The gearmotor turns at 310 rpm and the driven shaft should turn at about 220. An ANSI 25 chain joins them, and the wheel on the driven shaft has 21 teeth. I need the small wheel on the motor.

The motor's shaft is 10 mm in diameter and stands 27 mm out of its mounting face. A flat, 4 mm from the axis, runs over the last 20 mm. The chain's middle lies 14 mm from that face, and a cover closes the space at 31 mm. In hard turns the torque reaches 4.1 N·m, in both directions. Some grit gets in. It must come off with hand tools when the motor is changed. Quantity: 20 a year.

The speeds ask for 21 × 220/310 = 14.9 teeth, so it has 15. The pitch radius is then 15.3 mm and the chain pulls 4.1/0.0153 = 268 N. I make it from C45, turned with its hub in one piece, with milled teeth, and blackened.

The shaft has a flat and no keyway, so two M5 set screws bear on the flat. The edges of their tips act about 1.75 mm from the axis: 4.1 N·m makes 2,340 N, or 1,170 N a screw, which tightened M5 screws can hold. They sit 4.5 and 10.5 mm from the middle of the teeth, both over the flat.

The hub points away from the motor and is 17 mm long overall, ending 1.4 mm short of the cover. Its 22 mm diameter gives the screws 6 mm of thread, and stays inside the chain's link plates, which come down to a radius of about 12 mm.

The model, in build123d:

```python
"""Motor pinion. Its set screws bear on the flat of the motor's shaft. The middle of the teeth lies on z = 0, 14 mm from the motor's mounting face, and +z points away from the motor."""

import math
from collections import namedtuple
from build123d import *

UP = (Align.CENTER, Align.CENTER, Align.MIN)
LEAD_IN = 0.5  # chamfer on both ends of the bore and on the hub's outer edge
ChainSize = namedtuple("ChainSize", "pitch roller pin pin_l inside plate inner_h outer_h")
ANSI_25 = ChainSize(pitch=6.35, roller=3.3, pin=2.31, pin_l=7.8, inside=3.18, plate=0.75, inner_h=5.8, outer_h=5)
Teeth = namedtuple("Teeth", "chain count outside width taper taper_h")
WHEEL_TEETH = Teeth(ANSI_25, count=21, outside=46, width=2.8, taper=0.5, taper_h=3)
PINION_TEETH = WHEEL_TEETH._replace(count=15, outside=33.5)
PINION_HUB_D = 22
SMALL_HUB_L = 17
SET_SCREW_D = 5
PINION_SCREW_ZS = (4.5, 10.5)


def pitch_radius(teeth):
    return teeth.chain.pitch / 2 / math.sin(math.pi / teeth.count)


def polar(radius, degrees):
    return Vector(radius, 0).rotate(Axis.Z, degrees)


MOTOR_SHAFT_D = 10


def angle_of(way):
    return math.degrees(math.atan2(way.Y, way.X))


def rims(part, diameter, *heights):
    """The round edges of that diameter at those heights."""
    return [e for e in part.edges().filter_by(GeomType.CIRCLE) if abs(2 * e.radius - diameter) < 0.005 and any(abs(e.arc_center.Z - z) < 0.005 for z in heights)]


def tooth_gap(teeth):
    """One flank of the gap that lies along +x: the seat's floor, the seat's end, the flank's centre and its end beyond the tips."""
    roller, middle = teeth.chain.roller, Vector(pitch_radius(teeth), 0)
    seat, flank = 0.505 * roller + 0.1, 0.12 * roller * (teeth.count + 2)
    way = polar(1, 180 - (70 - 45 / teeth.count))
    centre = middle + way * (seat + flank)
    reach = teeth.outside / 2 + 0.3
    turn = math.degrees(math.acos((centre.length**2 + reach**2 - flank**2) / (2 * centre.length * reach)))
    return middle - (seat, 0), middle + way * seat, centre, polar(reach, angle_of(centre) - turn)


def toothed_rim(teeth):
    """The disc with its teeth, centred on z = 0."""
    floor, end, centre, tip = tooth_gap(teeth)
    on = centre + ((end + tip) / 2 - centre).normalized() * (end - centre).length
    other = lambda p: Vector(p.X, -p.Y)
    radius, side = teeth.outside / 2, teeth.width / 2
    with BuildSketch() as gap:
        with BuildLine():
            ThreePointArc(end, floor, other(end))
            ThreePointArc(other(end), other(on), other(tip))
            Polyline(other(tip), other(tip) + (2, 0), tip + (2, 0), tip)
            ThreePointArc(tip, on, end)
        make_face()
    with BuildPart() as rim:
        Cylinder(radius, teeth.width)
        with BuildSketch(Plane.XZ):
            for s in (-1, 1):
                Polygon(*[(radius - teeth.taper_h, s * side), (radius, s * (side - teeth.taper)), (radius, s * side)][::s], align=None)
        revolve(axis=Axis.Z, mode=Mode.SUBTRACT)
        with BuildSketch():
            with PolarLocations(0, teeth.count):
                add(gap.sketch)
        extrude(amount=teeth.width, both=True, mode=Mode.SUBTRACT)
    return rim.part


teeth = PINION_TEETH
hub = PINION_HUB_D
length = SMALL_HUB_L
bore = MOTOR_SHAFT_D
key = None
screws = PINION_SCREW_ZS

back, front = -teeth.width / 2, length - teeth.width / 2
with BuildPart() as sprocket:
    add(toothed_rim(teeth))
    with Locations((0, 0, back)):
        Cylinder(hub / 2, length, align=UP)
    Hole(bore / 2)
    chamfer(rims(sprocket, bore, back, front) + rims(sprocket, hub, front), LEAD_IN)
    if key:
        Box(bore / 2 + key.in_hub, key.width, 2 * length, align=(Align.MIN, Align.CENTER, Align.CENTER), mode=Mode.SUBTRACT)
    for z in screws:
        with Locations(Location((0, 0, z), (0, 90, 0))):
            Cylinder(SET_SCREW_D / 2, hub, align=UP, mode=Mode.SUBTRACT)  # tapped M5

result = sprocket.part
```
